A vest closes round the chest with two leather bands, 70 mm high and 2 mm thick, whose raw upper and lower edges need a trim that keeps them from stretching and scuffing. Seen from above, with x to the side and y to the front from the body's middle, a band's outer face lies 4 mm outside the curve |x/140|^2.5 + |y/98|^2.5 = 1, and it runs from 0.5 mm beside the centre line to 3 mm in front of the widest point at the side. On that face a press stud of 10 mm diameter is centred 11 mm above the lower edge. The trim sees sweat and bending but no strap load, and 80 are needed a year.

The trim has to follow a curved edge and stay clear of the stud. The stud's rim begins 11 − 5 = 6 mm above the band's lower edge, so a tape 6 mm wide would touch the stud with no gap, and the least error in sewing would put its edge under the rim. The tape is therefore 5 mm wide, which leaves 1 mm to the stud and still gives room for a row of stitches.

I use woven tape, 1 mm thick, cut to length. It bends round the chest by hand and needs no pattern, because it lies flat on the leather and curves in one direction only. Its inner face rests on the band, 4 mm outside the given curve, and its ends stop where the band stops. It covers the face only, and the leather's 2 mm cut edge, left bare, could still scuff. I therefore ask the band's designer to have the upper and lower cut edges of both bands sealed with flexible edge paint before the tape is sewn on.

The strip is the same above and below its middle. Turned over, it therefore fits the other side of the chest, so one cut length serves the upper and lower edges of both bands.

The model, in CadQuery:

```python
"""Band edging, as it lies on the left band: the front is toward -y, and z = 0 is the middle of the tape's width."""

import math
import cadquery as cq

KNIT = 1
ELASTIC = 1
LEATHER = 2
WEBBING = 1
VEST_LIFT = KNIT + ELASTIC
TRIM_LIFT = VEST_LIFT + LEATHER
FULLNESS = 2.5  # of the body's sections: 2 is an ellipse
WAIST_OVAL = (140, 98, 100)
BAND_END = 88  # degrees from the centre front
BAND_EDGING = 5  # the press stud's rim begins 6 above the band's lower edge


def sin(degrees):
    return math.sin(math.radians(degrees))


def cos(degrees):
    return math.cos(math.radians(degrees))


def steps(first, last, count):
    return tuple(first + (last - first) * k / count for k in range(count + 1))


def oval(turn, half, front, back):
    """A point of a level section, in degrees from the centre front toward the left side."""
    s, c = sin(turn), cos(turn)
    r = (abs(s) ** FULLNESS + abs(c) ** FULLNESS) ** (-1 / FULLNESS)
    return half * r * s, -(front if c > 0 else back) * r * c


def corners(path, thickness):
    """Each corner of the path, as round as its two legs allow."""
    out = []
    for before, point, after in zip(path, path[1:], path[2:]):
        arriving, leaving = (point - before).normalized(), (after - point).normalized()
        angle = math.atan2(arriving.cross(leaving).z, arriving.dot(leaving))
        if abs(angle) > 0.005:
            leg = (min((point - before).Length, (after - point).Length) - 1.1 * thickness) / 2
            radius = leg / math.tan(abs(angle) / 2)
            middle = point + (leaving - arriving).normalized() * (math.hypot(leg, radius) - radius)
            out.append((point - arriving * leg, middle, point + leaving * leg))
    return path[0], out, path[-1]


def hug(line, first, last, count):
    """Corner points of a strap that lies on a curve."""
    h = (last - first) / count / 2
    return [line(t) * 2 - (line(t - h) + line(t + h)) * 0.5 for t in steps(first, last, count)]


def girth(lift, turn):
    """A point of the level curve that stands lift outside the torso at the chest band."""
    before, point, after = (cq.Vector(*oval(t, *WAIST_OVAL)) for t in (turn - 0.5, turn, turn + 0.5))
    return point + (after - before).cross(cq.Vector(0, 0, 1)).normalized() * lift


def band_edging():
    """Along the top and the bottom of each chest band."""
    return hug(lambda turn: girth(TRIM_LIFT + WEBBING / 2, turn), 0.2, BAND_END, 8)


first, bends, last = corners(band_edging(), WEBBING)
ends = [first, *(point for start, _, end in bends for point in (start, end)), last]
sideways = [
    cq.Vector(0, 0, 1).cross(b - a).normalized() * (WEBBING / 2)
    for a, b in zip(ends[::2], ends[1::2])
]
turns = [
    (bend, before, (before + after).normalized() * (WEBBING / 2), after)
    for bend, before, after in zip(bends, sideways, sideways[1:])
]

# out along one side of the strap, and back along the other
p = first + sideways[0]
outline = cq.Workplane("XY").moveTo(p.x, p.y)
for (start, middle, end), before, between, after in turns:
    p = start + before
    outline = outline.lineTo(p.x, p.y).threePointArc(
        (middle + between).toTuple(), (end + after).toTuple()
    )
for p in (last + sideways[-1], last - sideways[-1]):
    outline = outline.lineTo(p.x, p.y)
for (start, middle, end), before, between, after in reversed(turns):
    p = end - after
    outline = outline.lineTo(p.x, p.y).threePointArc(
        (middle - between).toTuple(), (start - before).toTuple()
    )
p = first - sideways[0]
band = outline.lineTo(p.x, p.y).close().extrude(BAND_EDGING / 2, both=True)

result = band
```
